Fork light barriers along a linear axis tell the drive where its carriage is, and this piece breaks their beams without touching them. It is held flat on the carriage's side by two M5 grease nipples, 50 mm apart; from the point midway between them, the forks' 5 mm gaps are centred 7.6 mm out from that side, open at the top 16 mm below and closed 25 mm below. With the carriage at home, one fork stands 11.5 mm to one side and another 14.5 mm to the other, and both must be clear; the first must go dark before 8 mm of overtravel and stay dark until 19 mm, when the buffers are spent. Indoor use, no load, 400 a year.

The switching points fix the tongue's width. To stay dark at 19 mm of overtravel it must reach 19 - 11.5 = 7.5 mm from the middle, so it is 15 mm wide. It then trips the first fork at 4 mm and stands 4 mm clear of that fork's centre at home.

A sheet part with two bends does this: 1 mm DC01, laser-cut, bent and zinc plated. The plate lies on the carriage's side, steps out, and drops into the forks. In the 5 mm gap the 1 mm tongue has 2 mm on each side. It reaches 23 mm below the nipples, 7 mm into the fork and 2 mm above its floor.

The plate is 70 mm long and 13 high, with 5.5 mm holes, so the nipples' hexagons clamp it.

The model, in OpenSCAD:

```openscad
// Flag. Lies on the carriage's side at y = 0, with -y outward; its tongue steps out and down into the forks.
// z counts from the sole of the axis's base: the point midway between the nipples is at x = 0, z = 69.5.

$fn = 96;
eps = 0.01;

CLEAR = 5.5;  // M5, ISO 273 medium
WING_Y1 = 84.5;  // the carriage's side; this and TONGUE_Y count outward from the axis's middle plane

FLAG_T = 1;
FLAG_BEND_R = 0.8;
FLAG_L = 70;
FLAG_Z0 = 63.5;
FLAG_Z1 = 76.5;
FLAG_CORNER_R = 1;

FLAG_HOLES = 50;
FLAG_HOLE_Z = 69.5;

TONGUE_W = 15;
TONGUE_Y = 92.1;
TONGUE_STEP_Z = 61.6;
TONGUE_Z = 46.5;

SIDES = [-1, 1];

inner = WING_Y1 - TONGUE_Y + FLAG_T / 2;
outer = inner - FLAG_T;
low = TONGUE_STEP_Z;
high = TONGUE_STEP_Z + FLAG_T;

// Points of an arc about c, from angle a0 to a1.
function arc(c, r, a0, a1, n = $fn / 4) =
    [for (i = [0 : n]) let (a = a0 + (a1 - a0) * i / n) c + r * [cos(a), sin(a)]];

module plate() {
    rotate([90, 0, 0])
        linear_extrude(FLAG_T)
            difference() {
                translate([0, (FLAG_Z0 + FLAG_Z1) / 2])
                    offset(r = FLAG_CORNER_R)
                        square([FLAG_L - 2 * FLAG_CORNER_R,
                                FLAG_Z1 - FLAG_Z0 - 2 * FLAG_CORNER_R], center = true);
                for (s = SIDES)
                    translate([s * FLAG_HOLES / 2, FLAG_HOLE_Z])
                        circle(d = CLEAR);
            }
}

module tongue() {
    bend_out = FLAG_BEND_R + FLAG_T;
    upper = [-bend_out, low + bend_out];    // centre of the bend at the plate
    lower = [outer + bend_out, high - bend_out];  // centre of the bend down into the forks

    rotate([90, 0, 90])
        linear_extrude(TONGUE_W, center = true)
            polygon(concat(
                [[0, FLAG_Z0 + eps], [-FLAG_T, FLAG_Z0 + eps]],
                arc(upper, FLAG_BEND_R, 0, -90),
                arc(lower, bend_out, 90, 180),
                [[outer, TONGUE_Z], [inner, TONGUE_Z]],
                arc(lower, FLAG_BEND_R, 180, 90),
                arc(upper, bend_out, -90, 0)
            ));
}

union() {
    plate();
    tongue();
}
```
